- Guides and holds a drone's slide-in battery, and carries the body covers. One per craft, 200 a year.
- Datum: hull deck z = 0, y aft.
- Pack: 0.45 kg, 44 wide x 36.8 high, with rebates 3 wide x 2.2 deep along both top edges, which end 11.5 short of its rear end. It slides in from the rear and must stop with its front at y = -60. It must not enter upside down.
- Sprung barbs on its sides stand 1.2 out, rear faces at y = 95.4, 7 to 18 above its underside.
- Deck threads: M3 at (±18, 78), in recesses 8.5 across and 1.5 deep; M2.5 at (±12, -64.5), shared with the battery socket's foot, 29.2 wide.
- Supply leads drop through 14 x 7 at (0, -65). Boards below need access.
- Covers: M2.5 side screws at y = -30, 27 and 70, z = 5.5, seats at x = ±27.
- Satellite receiver above the pack at y = 30, holes 26 apart along y.
- The roof leaves 45 at the front and 53 over the receiver.

Rails, arches, stops and bosses in one piece suit a PA12 powder print. It is built flat, so the rails run along the layers.

The bay has 0.3 mm play a side. Two upper rails fill the pack's rebates, so an inverted pack meets them with its full corners. A 1 mm flare leads the pack in. Two stops, 1.8 mm thick, stand outside x = ±15 and leave the middle free for the socket.

Three arches tie the rails together. The rear one is 12 mm long and holds the pockets for the barbs, which have 0.6 mm play. The middle one carries the receiver.

Two 8 mm spigots locate the tray at its mouth. The front screws are 142.5 mm away, where two prints can differ in length, so they pass through slots of 4.3 x 2.9 mm.

The 1.5 mm floor is open over the boards. Six side bosses take inserts for the covers.

The part in CadQuery (millimetres):

```python
"""Battery tray. Floor, four rails and three arches round the pack, with its stops, its catches and the covers' bosses. The hull's deck lies at z = 94.5."""

import cadquery as cq

SIDES = (1, -1)
LEAD_IN = 1
HOOP_Y = (-42, 62)
DECK_Z = 94.5
HULL_FRONT, HULL_REAR = -72, 98
CRADLE_REAR = -62
BULKHEAD_Y = 36.2
SHELL_SCREWS, HOOD_SCREW, COVER_SCREW_Z = (-30, 27), 70, 100
COVER_PAD_X = 27
CASE_HALF = 22
CASE_HIGH = 36.8
CASE_FRONT = -58
TRAY_T, TRAY_PLAY = 1.5, 0.3
CASE_Z = DECK_Z + TRAY_T
CASE_TOP = CASE_Z + CASE_HIGH
ARCH_Z = CASE_TOP + 0.5
REBATE = (3, 2.2)  # along the pack's top edges, for the tray's rails: they guide it, and refuse it upside down or backwards
CAP_FACE = CASE_FRONT - 2
SOCKET_SCREW, TRAY_SCREW, LEAD_AT, LEAD_WAY = (12, -64.5), (18, 78), (3.2, -65), (14, 7)  # the way passes a ring lug
SOCKET_SLOT = (4.3, 2.9)  # the tray is located at its mouth, and its far end floats fore and aft under the socket's screws
MOUTH_FRONT, MOUTH_HALF = 86, 25.3  # the tray's frame round the pack's mouth
CATCH_Y = 96
BARB_HIGH = 1.2
BARB_LONG = 5
BARB_Z = (103, 114)
GNSS_Y, GNSS_HOLES = 30, 26
GNSS_Z = ARCH_Z + TRAY_T + 4.5
FC_SIDE = 37


def block(x, y, z):
    """A box between two values on each axis."""
    return cq.Workplane("XY", origin=(x[0], y[0], z[0])).box(x[1] - x[0], y[1] - y[0], z[1] - z[0], centered=False)


def both_sides(shape):
    return shape.mirror("YZ", union=True)


def whole(half):
    """A half outline, with its mirror image about the first axis' zero."""
    return [*half, *[(-u, v) for u, v in reversed(half)]]


def bay(by=0):
    """The section in which the pack slides, widened by so much."""
    side, rail_x, rail_z = CASE_HALF + TRAY_PLAY + by, CASE_HALF - REBATE[0] + TRAY_PLAY + by, CASE_TOP - REBATE[1] + TRAY_PLAY + by
    return whole([(side, CASE_Z - by), (side, rail_z), (rail_x, rail_z), (rail_x, ARCH_Z + by)])


inner, top = CASE_HALF + TRAY_PLAY, ARCH_Z + TRAY_T
outer, front, rail = inner + TRAY_T, CRADLE_REAR + 0.2, COVER_SCREW_Z + 3.5
arches = ((-44, -38, outer), (GNSS_Y - 5, GNSS_Y + 5, outer), (MOUTH_FRONT, HULL_REAR, MOUTH_HALF))
shelf_end = GNSS_Y + GNSS_HOLES / 2 + 4.5

tray = block((-outer, outer), (front, HULL_REAR), (DECK_Z, rail))
tray = tray.union(both_sides(block((inner - REBATE[0], outer), (arches[0][0], HULL_REAR), (CASE_TOP - REBATE[1] + TRAY_PLAY, top))))
for y0, y1, half in arches:
    tray = tray.union(block((-half, half), (y0, y1), (DECK_Z, top)))
tray = tray.cut(cq.Workplane("XZ", origin=(0, CAP_FACE, 0)).polyline(bay()).close().extrude(CAP_FACE - HULL_REAR))
mouth = cq.Solid.makeLoft(
    [cq.Wire.makePolygon([cq.Vector(x, HULL_REAR - LEAD_IN + by, z) for x, z in bay(by)], close=True) for by in (0, LEAD_IN)]
)
tray = tray.cut(cq.Workplane(obj=mouth))
tray = tray.cut(
    both_sides(block((inner, inner + BARB_HIGH + TRAY_PLAY), (CATCH_Y - BARB_LONG - 2, CATCH_Y), (BARB_Z[0] - 0.7, BARB_Z[1] + 0.7)))
)

# The socket's seat, between the two stops
tray = tray.cut(block((-15, 15), (front, CAP_FACE), (CASE_Z, rail)))
tray = tray.union(block((-14.7, 14.7), (HULL_FRONT + 1, front), (DECK_Z, CASE_Z)))

# Shelf of the satellite receiver, ramped toward the mouth
shelf = cq.Workplane("XY", origin=(0, GNSS_Y, ARCH_Z))
tray = tray.union(shelf.slot2D(GNSS_HOLES + 9, 9, 90).extrude(TRAY_T))
tray = tray.cut(
    cq.Workplane("YZ")
    .polyline([(shelf_end - 3, ARCH_Z), (shelf_end, ARCH_Z), (shelf_end, ARCH_Z + 0.7)])
    .close()
    .extrude(5, both=True)
)
tray = tray.union(shelf.workplane(offset=TRAY_T).rarray(1, GNSS_HOLES, 1, 2).circle(2.5).extrude(GNSS_Z - top))
tray = tray.cut(shelf.rarray(1, GNSS_HOLES, 1, 2).circle(0.9).extrude(GNSS_Z - ARCH_Z))

screws = [(y, COVER_SCREW_Z) for y in (*SHELL_SCREWS, HOOD_SCREW)]
tray = tray.union(
    both_sides(cq.Workplane("YZ", origin=(inner, 0, 0)).pushPoints(screws).circle(3.3).extrude(COVER_PAD_X - inner))
)
tray = tray.cut(cq.Workplane("YZ").pushPoints(screws).circle(1.75).extrude(30, both=True))

floor = cq.Workplane("XY", origin=(0, 0, DECK_Z))
tray_screws = [(s * TRAY_SCREW[0], TRAY_SCREW[1]) for s in SIDES]
tray = tray.union(floor.pushPoints(tray_screws).circle(4).extrude(-TRAY_T))
tray = (
    tray
    # over the supply terminals and the flight controller's sockets
    .cut(floor.rect(FC_SIDE + 2, 2 * BULKHEAD_Y).extrude(TRAY_T).edges("|Z").fillet(3))
    # over the radio receiver's antenna plugs
    .cut(floor.center(0, HOOP_Y[1] - 3).rect(34, 24).extrude(TRAY_T).edges("|Z").fillet(4))
    .cut(floor.center(0, LEAD_AT[1]).slot2D(*LEAD_WAY).extrude(TRAY_T))
    .cut(floor.pushPoints([(s * SOCKET_SCREW[0], SOCKET_SCREW[1]) for s in SIDES]).slot2D(*SOCKET_SLOT, 90).extrude(TRAY_T))
)

# The seats of ISO 10642 M3 heads
tray = tray.copyWorkplane(cq.Workplane("XY", origin=(0, 0, CASE_Z))).pushPoints(tray_screws).cskHole(3.2, 6.72, 90)

result = tray
```
